Two of a quadcopter's four motors turn anticlockwise, seen from above; this is their propeller.

- Size class: 10 inches. The next motor's axis is 264 mm away, with a propeller of the same size.
- The motor gives 0.55 N m at 15,400 rpm. There, 39 N of thrust is wanted.
- Cruise is 80 km/h.
- It sits on a round aluminium seat, 16 mm across, with six V-grooves 0.3 mm deep across it. These take the torque.
- It is centred by a 5 mm shaft. An M5 nut with an 11.8 mm flange presses from above, and the thread ends 16 mm above the seat.
- Grit, damp and light knocks on grass.
- It must run smoothly enough for filming.
- 3,000 a year, plus spares.

Thin twisted blades in thousands, all alike, mean injection moulding. Glass-filled nylon is stiff enough for the blades, and its hub lets the seat's grooves bite.

At 254 mm across, 10 mm remains between neighbouring tips. Three blades share the 39 N, 13 N each. The pitch is about 5 inches: at 80 mm radius the blade rises 4.4 over a chord of 17.8, which makes 2π x 80 x 4.4/17.8 = 124 mm a turn. At 15,400 rpm that is about 115 km/h, above cruise.

The chord is widest, 22 mm, near 50 mm radius. Thickness grows from about 1 mm at the tip to 5.6 at the hub's rim, where bending and centrifugal pull are greatest.

The hub is 16 x 8, matching the seat. Six blind pockets, 2.4 across, thin its walls to about 1.5 mm beside the bore and the rim. The blades' roots, which join it between the pockets, are still 5.6 thick: sinks or voids can form there, just where the load is greatest. So the mould needs a gate over each root, outside the nut's flange, to feed it while it cools, and first mouldings must be cut open there. Straight sides would rub along their whole depth as the part leaves the mould, so hub and pockets have half a degree of draft. The pockets narrow upward from their mouths in the underside, by about 0.05 mm a side over their depth of 6. The mould parts along the blades' edges, so the hub's side leans in both ways from mid-height: 4 x tan 0.5° = 0.035 a side, which leaves its ends 15.93 across. At the blades' edges the parting line lies up to 1.6 from mid-height. The undercut there, 0.014, is less than the 0.02 or more by which the hub's radius shrinks as it cools, so it comes free. The bore is drilled to 5.1 after moulding, for true running, and each propeller is then balanced. Thrust and root strength remain to be tested.

The part in CadQuery (millimetres):

```python
"""Propeller CCW."""

import math
import cadquery as cq

PROP_R, BLADES = 127, 3
PROP_HUB_D, PROP_HUB_H, PROP_BORE = 16, 8, 5.1
PROP_POCKET_D, PROP_POCKET_PCD, PROP_POCKET_H = 2.4, 10.4, 6
PROP_DRAFT = 0.5  # degrees a side: the hub from its mid-height, the pockets from their mouths
BLADE_EDGE, BLADE_CAMBER, BLADE_SECTIONS = 0.6, 0.035, 18
BLADE_KNOTS = [0, 0.08, 0.2, 0.35, 0.55, 0.78, 1]  # parts of the chord
BLADE_ROWS = [(4, 6.4, -6.4, 3.8, 2.4, 6.4), (8, 5.8, -5.8, 3.8, 3.6, 5.6), (12, 6.1, -6.1, 3.8, 5.2, 4.2),  # the root swells into the hub
              (20, 7.5, -7.5, 3.8, 7.2, 3.2), (35, 10, -11, 3.3, 8.2, 2.3), (50, 10.5, -11.5, 3.2, 8.2, 1.9),
              (80, 8.3, -9.5, 3.1, 4.4, 1.5), (105, 5.3, -6.5, 2.9, 2.3, 1.2), (PROP_R - 0.1, 1.7, -3, 2.6, 0.7, 0.9)]  # radius, leading edge, trailing edge, height, rise, thickness


def between(rows, x):
    """The row at x, on curves that pass through the given rows and never overshoot them."""
    rates = [[(v - u) / (b[0] - a[0]) for u, v in zip(a, b)] for a, b in zip(rows, rows[1:])]
    slopes = [rates[0], *([2 * p * q / (p + q) if p * q > 0 else 0 for p, q in zip(a, b)] for a, b in zip(rates, rates[1:])), rates[-1]]
    k = min(max(sum(r[0] <= x for r in rows) - 1, 0), len(rows) - 2)
    h = rows[k + 1][0] - rows[k][0]
    t = (x - rows[k][0]) / h
    return [(1 + 2 * t) * (1 - t) ** 2 * a + t * (1 - t) ** 2 * h * p + t * t * (3 - 2 * t) * b + t * t * (t - 1) * h * q
            for a, b, p, q in zip(rows[k], rows[k + 1], slopes[k], slopes[k + 1])]


def blade_line(radius, hand, side):
    """Points from the leading to the trailing edge: the back (side 1), the face (-1) or the camber line (0)."""
    _, lead, trail, height, rise, thick = between(BLADE_ROWS, radius)
    points = []
    for s in BLADE_KNOTS:
        fullness = 2.6 * math.sqrt(s) * (1 - s) * min(1, 0.55 + 3 * s)
        z = height + rise * (0.5 - s) + BLADE_CAMBER * (lead - trail) * 4 * s * (1 - s) + side * (BLADE_EDGE + (thick - BLADE_EDGE) * fullness) / 2
        points.append(cq.Vector(radius, hand * (lead + (trail - lead) * s), z))
    return points


BLADE_STATIONS = [BLADE_ROWS[0][0] + (BLADE_ROWS[-1][0] - BLADE_ROWS[0][0]) * (k / (BLADE_SECTIONS - 1)) ** 1.3 for k in range(BLADE_SECTIONS)]  # closer at the root


def blade(hand):
    sections = []
    for radius in BLADE_STATIONS:
        back, face = blade_line(radius, hand, 1), blade_line(radius, hand, -1)
        sections.append(cq.Wire.assembleEdges([
            cq.Edge.makeSpline(back, parameters=BLADE_KNOTS), cq.Edge.makeLine(back[-1], face[-1]),
            cq.Edge.makeSpline(face, parameters=BLADE_KNOTS), cq.Edge.makeLine(face[0], back[0])]))
    return cq.Solid.makeLoft(sections)


hand = 1

lean = math.tan(math.radians(PROP_DRAFT))
hub_middle, hub_end = PROP_HUB_D / 2, PROP_HUB_D / 2 - lean * PROP_HUB_H / 2  # radii

hub = (
    cq.Workplane("XZ")
    .polyline([(PROP_BORE / 2, 0), (hub_end, 0), (hub_middle, PROP_HUB_H / 2),
               (hub_end, PROP_HUB_H), (PROP_BORE / 2, PROP_HUB_H)])
    .close()
    .revolve(360, (0, 0, 0), (0, 1, 0))
    .rotate((0, 0, 0), (0, 0, 1), 180 / BLADES)  # the seam lies between two blades
)

blades = cq.Workplane("XY").polarArray(0, 0, 360, BLADES).eachpoint(blade(hand))

pocket = cq.Solid.makeCone(PROP_POCKET_D / 2, PROP_POCKET_D / 2 - lean * PROP_POCKET_H, PROP_POCKET_H)
pockets = cq.Workplane("XY").polarArray(PROP_POCKET_PCD / 2, 30, 360, 2 * BLADES).eachpoint(pocket)

result = hub.union(blades).cut(pockets)
```
